At the tail of a small quadcopter, the video antenna needs a firm seat that survives tumbles. Take the origin on the bottom plate, midway between the two rear posts, with +y to the rear; sizes in mm.

- The posts are 3.5 across and 25 tall, at x = ±7.75. The part goes on from above, before a top plate closes down on them at z = 25.
- That plate is 1.5 thick and forked: it leaves a gap 9.8 wide that starts 9 ahead of the posts and is open to the rear.
- The antenna's stem is 3 across. It should point up and back, 30° to 50° from the vertical.
- Its lead comes from a transmitter ahead of the posts.
- A thin receiver antenna should pass across the tail.
- Reach no more than 25 behind the posts.
- It must not screen radio.
- 500 needed a year.

Nylon suits both the radio and the tumbles, so this is a PA12 powder print, which also allows the leaning bore and the hollow tail in one piece.

Two sleeves, 6.5 mm outside with a 3.7 mm bore, slide over the posts. At 25 mm they are as tall as the posts, so the top plate keeps them down. A bridge joins them from z = 14 upward.

The antenna tube leans back 40° out of the bridge. It is 7 mm across, with a 1.2 mm blend at its foot, and so passes the 9.8 mm fork. Its 3.2 mm bore runs on through the bridge and comes out at the front, facing the transmitter. The grip on a 3 mm stem has to be tried.

Behind the bridge, a tail 20 mm wide slopes down at 45° and ends 20.5 mm behind the posts. It is hollow with 1.2 mm walls to save weight. A 5 by 2.4 mm slot through both flanks takes the receiver antenna.

The part in FreeCAD (millimetres):

```python
"""Antenna holder."""

import math
import FreeCAD as App
import Part
from FreeCAD import Vector

BLEND = 0.5  # chamfer at the mouth of the antenna's bore
REAR_POST_X = 7.75
POST_D, POST_L = 3.5, 25
SLEEVE_D = 6.5
SLEEVE_PLAY, SLEEVE_MOUTH = 0.2, 0.5  # a push fit as printed, and its lead-in; the plates clamp a sleeve endwise
SLEEVE_BORE, SLEEVE_H = POST_D + SLEEVE_PLAY, POST_L
BRIDGE_FRONT, BRIDGE_Z, BRIDGE_R = -1.2, 14, 2
SLEEVE_WINDOW = [(-SLEEVE_D / 2, 4.8, 0), (-1, 5.8, 3), (-1, 13.4, 5), (-SLEEVE_D / 2, 15.8, 0)]
TUBE_D, TUBE_LEAN = 7, 40
TUBE_Y, TUBE_Z, TUBE_L = 8.6, 29.2, 10.5  # its mouth, and its length down into the bridge
TUBE_BLEND = 1.2
TUBE_BORE, TUBE_BORE_L = 3.2, 20  # through tube and bridge, a push fit on an antenna stem of 3
TAIL_W, TAIL_L = 20, 20.5
TAIL_RIDGE, TAIL_SLOPE = 2.5, 45
TAIL_CREASE, TAIL_CREASE_FALL, TAIL_LEAN = 11.4, 11, 18
TAIL_END_R = 2.5
TAIL_WALL, TAIL_ARCH = 1.2, 6.3
TAIL_SLOT_Y, TAIL_SLOT_Z, TAIL_SLOT_TILT = 12.5, 4.8, 60
TAIL_SLOT_L, TAIL_SLOT_W = 5, 2.4


def tan(angle):
    return math.tan(math.radians(angle))


TUBE_MOUTH = App.Placement(Vector(0, TUBE_Y, TUBE_Z), App.Rotation(Vector(1, 0, 0), -TUBE_LEAN))


def both_sides(half):
    """A right half completed by its mirror image."""
    return half + [(-x, y, r) for x, y, r in reversed(half) if x]


def outline(corners):
    """A polygon with each corner rounded to its radius."""
    points = [Vector(x, y, 0) for x, y, _ in corners]
    bends = []
    for i, (_, _, radius) in enumerate(corners):
        point = points[i]
        if not radius:
            bends.append([point])
            continue
        back = (points[i - 1] - point).normalize()
        ahead = (points[(i + 1) % len(points)] - point).normalize()
        half_angle = back.getAngle(ahead) / 2
        setback = radius / math.tan(half_angle)
        middle = (back + ahead).normalize() * (radius / math.sin(half_angle) - radius)
        bends.append([point + back * setback, point + middle, point + ahead * setback])
    edges = []
    for i, bend in enumerate(bends):
        edges.append(Part.LineSegment(bends[i - 1][-1], bend[0]).toShape())
        if len(bend) == 3:
            edges.append(Part.Arc(*bend).toShape())
    return Part.Face(Part.Wire(edges))


def across(face, half_width):
    """A side profile, drawn as (y, z), extruded to both sides."""
    side_view = App.Placement(Vector(-half_width, 0, 0), App.Rotation(Vector(1, 1, 1), 120))
    face.Placement = side_view * face.Placement
    return face.extrude(Vector(2 * half_width, 0, 0))


def sleeve_bores(x):
    """The two bores for the standoffs, with a lead-in at the lower end."""
    bores = []
    for post_x in (-x, x):
        base = Vector(post_x, 0, 0)
        bores.append(Part.makeCylinder(SLEEVE_BORE / 2, SLEEVE_H, base))
        bores.append(Part.makeCone(SLEEVE_BORE / 2 + SLEEVE_MOUTH, SLEEVE_BORE / 2, SLEEVE_MOUTH, base))
    return bores[0].multiFuse(bores[1:])


def tail_wedge(profile, half_width):
    """A side profile between upright flanks that lean in above a falling crease."""
    rise = SLEEVE_H - TAIL_CREASE / 2
    wedge = across(outline(profile), half_width)
    front = outline(both_sides([(half_width, 0, 0), (half_width, TAIL_CREASE, TAIL_END_R), (half_width - rise * tan(TAIL_LEAN), TAIL_CREASE + rise, 0)]))
    front.Placement = App.Placement(Vector(0, 0, 0), App.Rotation(Vector(1, 0, 0), 90))
    return wedge.common(front.extrude(Vector(0, 1, -tan(TAIL_CREASE_FALL)) * (2 * TAIL_L)))


def tail_room():
    """The hollow under the tail's roof, open downward and under the bridge."""
    ceiling = SLEEVE_H + TAIL_RIDGE * tan(TAIL_SLOPE) - TAIL_WALL / math.cos(math.radians(TAIL_SLOPE))
    bridge = [(-BRIDGE_FRONT, ceiling + BRIDGE_FRONT * tan(TAIL_SLOPE), 0), (-BRIDGE_FRONT, BRIDGE_Z, 0), (0, BRIDGE_Z, 0)]
    return tail_wedge([(0, 0, 0), (TAIL_L, 0, 0), (TAIL_L, TAIL_ARCH, 0), ((ceiling - TAIL_ARCH) / tan(TAIL_SLOPE), TAIL_ARCH, 0), *bridge], TAIL_W / 2 - TAIL_WALL)


eave = SLEEVE_H - (TAIL_L - TAIL_RIDGE) * tan(TAIL_SLOPE)

# Tail, bridge and antenna tube
holder = tail_wedge([(0, 0, 0), (TAIL_L, 0, TAIL_END_R), (TAIL_L, eave, TAIL_END_R), (TAIL_RIDGE, SLEEVE_H, TAIL_END_R), (BRIDGE_FRONT + BRIDGE_R, SLEEVE_H, 0), (0, BRIDGE_Z, 0)], TAIL_W / 2)
bridge = across(outline([(BRIDGE_FRONT, BRIDGE_Z, 0), (-BRIDGE_FRONT, BRIDGE_Z, 0), (-BRIDGE_FRONT, SLEEVE_H, 0), (BRIDGE_FRONT, SLEEVE_H, BRIDGE_R)]), REAR_POST_X)
holder = holder.fuse(bridge).removeSplitter()
tube = Part.makeCylinder(TUBE_D / 2, TUBE_L, Vector(0, 0, -TUBE_L)).transformed(TUBE_MOUTH.toMatrix())
holder = holder.fuse(tube).removeSplitter()
# The tube's foot: within its width, and no higher than the bridge
foot = [e for e in holder.Edges
        if e.CenterOfMass.z < SLEEVE_H + 0.1 and all(abs(v.X) < TUBE_D / 2 + 0.1 for v in e.Vertexes)]
holder = holder.makeFillet(TUBE_BLEND, foot)

# Hollow, the antenna's bore and the cross slot
holder = holder.cut(tail_room())
bore = Part.makeCylinder(TUBE_BORE / 2, TUBE_BORE_L, Vector(0, 0, -TUBE_BORE_L))
bore = bore.fuse(Part.makeCone(TUBE_BORE / 2, TUBE_BORE / 2 + BLEND, BLEND, Vector(0, 0, -BLEND)))
holder = holder.cut(bore.transformed(TUBE_MOUTH.toMatrix()))
r = TAIL_SLOT_W / 2
reach = TAIL_SLOT_L / 2 - r
slot = Part.Face(Part.Wire([
    Part.LineSegment(Vector(-reach, -r, 0), Vector(reach, -r, 0)).toShape(),
    Part.Arc(Vector(reach, -r, 0), Vector(reach + r, 0, 0), Vector(reach, r, 0)).toShape(),
    Part.LineSegment(Vector(reach, r, 0), Vector(-reach, r, 0)).toShape(),
    Part.Arc(Vector(-reach, r, 0), Vector(-reach - r, 0, 0), Vector(-reach, -r, 0)).toShape(),
]))
slot.Placement = App.Placement(Vector(TAIL_SLOT_Y, TAIL_SLOT_Z, 0), App.Rotation(Vector(0, 0, 1), TAIL_SLOT_TILT))
holder = holder.cut(across(slot, TAIL_W))

# Sleeves, with a window to the front
window = across(outline(SLEEVE_WINDOW), TAIL_W)
sleeves = [Part.makeCylinder(SLEEVE_D / 2, SLEEVE_H, Vector(x, 0, 0)).cut(window) for x in (-REAR_POST_X, REAR_POST_X)]
holder = holder.multiFuse(sleeves).removeSplitter()
holder = holder.cut(sleeve_bores(REAR_POST_X))

result = holder.removeSplitter()
Part.show(result)
```
